- Catches rain that enters where a robot's mast passes its plastic roof, and carries the seal there.
- Datum: mast axis; forward positive.
- Mast: aluminium tube, 125 square with corners of radius 15, to be joined watertight.
- Roof: 4 mm thick, level at the back; from 33 forward it falls at 16.7 degrees.
- Roof opening: ±77 wide from -77 to 77, then ±43 wide on to 146.
- Seal: foam 12 wide, squeezed to 4 under the roof.
- Roof screws, M4, set in sealant: ±84 across, at -64 and 20.
- A lidar stands on two pads, 14 × 50, fixed to this piece at 114 forward and ±33 across. Its cable passes through a 14 grommet between them.
- Water leaves by an upright tube, 8 bore, at 145 forward and 55 to the left, looking forward.
- 200 a year, outdoors.

The seal needs a face that follows the roof at an even distance, so the collar is one sheet with a single fold of 16.7 degrees. It lies 4 mm below the roof's inner face. Because of that offset, the fold comes 31.5 mm ahead of the mast axis.

I use 4 mm 5052-H32, laser cut. It welds to the mast and folds at a 4 mm radius. Four millimetres also gives the M4 threads nearly six turns.

It reaches 102 mm to each side, 163 forward and 92 back. That laps the roof opening by at least 15 mm, enough for the 12 mm foam. The drain hole sits just inside the foam at the low front edge, so little water stays behind.

The mast hole has 0.6 mm of play. The collar is pushed against the mast's back, then welded all round.

The model, in CadQuery:

```python
"""Mast collar. It is pushed against the mast's back and welded all round.

x runs forward from the mast's axis, y to the left, and z up from the ground.
COLLAR_FRONT, COLLAR_REAR, COLLAR_CREASE and COLLAR_LINE are in these axes.
The other places below are the robot's, with x to the left and y to the rear; back turns them into the collar's.
"""

import math
import cadquery as cq


def sin(degrees):
    return math.sin(math.radians(degrees))


def cos(degrees):
    return math.cos(math.radians(degrees))


def tan(degrees):
    return math.tan(math.radians(degrees))


SHELL_WALL = 4
UPPER_L = 732
UPPER_SHOULDER = 543
UPPER_TOP = 586
BONNET_ANGLE = 16.7
GROMMET_D = 14
MAST_Y = -190
MAST_W = 125
MAST_R = 15
MAST_FRONT = MAST_Y - MAST_W / 2
COLLAR_T = 4
COLLAR_GAP = 4
COLLAR_HALF = 102
COLLAR_FRONT = 163
COLLAR_REAR = -92
COLLAR_DROP = SHELL_WALL + COLLAR_GAP
COLLAR_SCREWS = [(x, MAST_Y + 22 + y) for y in (-42, 42) for x in (-84, 84)]
COLLAR_CREASE = MAST_Y + UPPER_L / 2 - (UPPER_TOP - UPPER_SHOULDER) / tan(BONNET_ANGLE) - COLLAR_DROP * tan(BONNET_ANGLE / 2)
COLLAR_TOP = UPPER_TOP - COLLAR_DROP
COLLAR_LINE = [(COLLAR_FRONT, COLLAR_TOP - (COLLAR_FRONT - COLLAR_CREASE) * tan(BONNET_ANGLE)), (COLLAR_CREASE, COLLAR_TOP), (COLLAR_REAR, COLLAR_TOP)]
DRAIN_XY, DRAIN_D, DRAIN_WALL = (55, -335), 10, 1  # a tube takes rain from the collar's low front edge down to the open air
SEAT_POCKET_AT = (0, 62)  # foot of the dome lidar, on the bonnet


def back(x, y):
    return (MAST_Y - y, x)


def up_bonnet(y):
    """How far up the slope the collar's underside reaches y."""
    return (y + UPPER_L / 2 - (COLLAR_DROP + COLLAR_T) * sin(BONNET_ANGLE)) / cos(BONNET_ANGLE)


# the outer face of the roof's slope, from its front edge
BONNET = cq.Plane(
    origin=(*back(0, -UPPER_L / 2), UPPER_SHOULDER),
    xDir=(0, 1, 0),
    normal=(sin(BONNET_ANGLE), 0, cos(BONNET_ANGLE)),
)

play = 0.3
hole = MAST_W + 2 * play
nearest = up_bonnet(MAST_FRONT - 2 * play)  # where the underside meets the mast's front

# bent sheet, with COLLAR_LINE as its upper face
front_x, front_z = COLLAR_LINE[0]
inner_crease = (COLLAR_CREASE - COLLAR_T * tan(BONNET_ANGLE / 2), COLLAR_TOP - COLLAR_T)
underside = [
    (COLLAR_REAR, COLLAR_TOP - COLLAR_T),
    inner_crease,
    (front_x - COLLAR_T * sin(BONNET_ANGLE), front_z - COLLAR_T * cos(BONNET_ANGLE)),
]
collar = (
    cq.Workplane("XZ")
    .polyline(COLLAR_LINE + underside)
    .close()
    .extrude(COLLAR_HALF, both=True)
    .edges(cq.selectors.NearestToPointSelector((COLLAR_CREASE, 0, COLLAR_TOP)))
    .fillet(2 * COLLAR_T)
    .edges(cq.selectors.NearestToPointSelector((inner_crease[0], 0, inner_crease[1])))
    .fillet(COLLAR_T)
)

# opening for the mast: upright through the flat, square to the sheet at the front
mast = (
    cq.Workplane("XY", origin=(play, 0, UPPER_TOP))
    .rect(hole, hole)
    .extrude(-30)
    .edges("|Z")
    .fillet(MAST_R)
)
mast_front = (
    cq.Workplane(BONNET)
    .center(0, nearest + hole / 4)
    .rect(hole, hole / 2)
    .extrude(-30)
    .edges(cq.selectors.ParallelDirSelector(BONNET.zDir))
    .fillet(MAST_R)
)
collar = collar.cut(mast).cut(mast_front)

grommet = cq.Workplane(BONNET).pushPoints([SEAT_POCKET_AT]).circle(GROMMET_D / 2).extrude(-30)
drain = (
    cq.Workplane(BONNET)
    .pushPoints([(DRAIN_XY[0], up_bonnet(DRAIN_XY[1]))])
    .circle(DRAIN_D / 2 - DRAIN_WALL)
    .extrude(-30)
)
# M4 threads at their major diameter
screws = (
    cq.Workplane("XY", origin=(0, 0, UPPER_TOP))
    .pushPoints([back(*p) for p in COLLAR_SCREWS])
    .circle(4 / 2)
    .extrude(-30)
)
collar = collar.cut(grommet).cut(drain).cut(screws)

result = collar
```
